Halfway along each side of a router's bed, a short upright makes the long side beam and the low stretcher beneath it bend together.

- The stretcher's top is 205 mm above the floor and the beam's underside 425 mm.
- The stretcher is a tube 100 mm wide with 4 mm walls. The beam is a tube 120 mm wide with 5 mm walls. Their outer faces are flush.
- The load is up to 400 N downward, as the gantry passes over.
- Both ends are closed by the neighbours, and the whole frame is later heated to relieve its stresses.
- Yearly need: 300.

The gap is 425 − 205 = 220 mm, and that is the length. A piece of 100 × 120 × 4 mm S235 tube, sawn square at both ends and welded, fills it without any machining.

The 100 mm side goes across the machine. Its two walls then stand directly over the stretcher's side walls, and the load does not have to bend the stretcher's thin top. At the upper end the outer wall lines up with the beam's outer wall. The 120 mm side lies along the machine.

The section has about 1,650 mm² of steel, so 400 N gives only 0.24 N/mm². The width of the stretcher sets the size, not the stress.

Once welded, the tube is a sealed box. A 6 mm hole at mid-height in one wall lets the air out when the frame is heated.

The model, in CadQuery:

```python
"""Post."""

import cadquery as cq

BED_TOP = 635
BED_TUBE = (120, 210, 5)
BED_UNDER = BED_TOP - BED_TUBE[1]
STRETCHER_TUBE, STRETCHER_Z = (100, 100, 4), 155
STRETCHER_TOP = STRETCHER_Z + STRETCHER_TUBE[1] / 2
POST_TUBE = (100, 120, 4)
VENT = 6  # in every closed hollow of a weldment


def tube(section, length):
    """Rectangular hollow section about the origin."""
    w, h, wall = section
    outer = cq.Workplane("XY").box(w, h, length).edges("|Z").fillet(1.6 * wall)
    inner = cq.Workplane("XY").box(w - 2 * wall, h - 2 * wall, length).edges("|Z").fillet(0.6 * wall)
    return outer.cut(inner)


length = BED_UNDER - STRETCHER_TOP

vent = cq.Workplane("XZ").circle(VENT / 2).extrude(-POST_TUBE[1] / 2)

result = tube(POST_TUBE, length).cut(vent)
```
